If a robot's controller fails, something solid must end its swivel just past ±170°. This part turns with the arm and strikes a fixed pin. Datum: the swivel axis and the underside of the turning rim.

- Rim: cast aluminium A356-T6, 25 mm thick, outer radius 170 mm. A pocket 28.25 mm wide and 4 mm deep runs outward from radius 151.8 mm, with inner corners of 3 mm radius. An M10 thread stands in it at radius 161 mm.
- Pin: directly opposite at zero swivel, at radius 165 mm. Its urethane sleeve is 25 mm in diameter and reaches from 4 to 29 mm below the rim.
- The pin bends at about 19 kN, which caps the blow. It can come from either side.
- The fixed drum reaches radius 150.5 mm; the base's roof lies 33 mm below the rim.
- 2,000 a year. A bent pin is replaced, but this part should survive.

The blow must go into the rim through the pocket's flanks and not through the screw. The dog is therefore a plain block, milled from C45 steel, 28 mm wide. Its 0.25 mm of play in the pocket closes before the 0.5 mm round the M10 screw does, so the screw takes no shear as long as the flank holds; it clamps the dog and keeps it from tipping.

It is 23 mm high: 9 mm in the pocket and 14 mm below the rim, which overlaps the pin's sleeve by 10 mm. The screw head ends 24 mm below the rim, clear of the roof.

Radially it runs from 152 to 173 mm, past the pin's centre and 1.5 mm clear of the drum. Contact comes when 165 × sin a = 14 + 12.5 mm, so a = 9.2°, which is at 170.8° of swivel.

Through the 11 mm hole about 490 mm² of steel remain, and 19 kN shears them at only 39 MPa. The corners have the pocket's 3 mm radius.

The rim is the weak side, and it sets the dog's height. Between the dog's rounded corner and the rim's edge the flank is 14.4 mm long. In a pocket 4 mm deep it would bear on only 14.4 × 4 = 58 mm², and 19 kN would press it at about 330 MPa, while A356-T6 yields near 200 MPa: a full blow would crush the pocket and might then reach the screw. With 9 mm in the pocket the flank bears on 14.4 × 9 = 130 mm², at 147 MPa.

The turning head's designer is therefore asked to deepen the pocket from 4 to 9 mm and to tap its M10 thread right through the 16 mm of rim that remain. The dog is drawn to suit, and must not be made until that change is settled: it can also be screwed into a pocket 4 mm deep, where it would hang 19 mm below the rim and a full blow would still crush the flank. Its screw is an M10 × 35, which reaches 12 mm into the thread.

The part in CadQuery (millimetres):

```python
"""Stop dog. The origin is on the screw's axis in the lower face, 14 mm below the rim; x points away from the swivel axis and z up into the pocket."""

import cadquery as cq

CLEAR = {3: 3.4, 4: 4.5, 5: 5.5, 6: 6.6, 8: 9, 10: 11}

DOG_WIDE = 28
DOG_HIGH = 23  # the upper 9 stand in the pocket, so that its aluminium flank bears the blow

result = (
    cq.Workplane("XY", origin=(-9, 0, 0))
    .box(9 + 12, DOG_WIDE, DOG_HIGH, centered=(False, True, False))
    .edges("|Z")
    .fillet(3)
    .faces(">Z")
    .workplane(origin=(0, 0, 0))
    .hole(CLEAR[10])
)
```
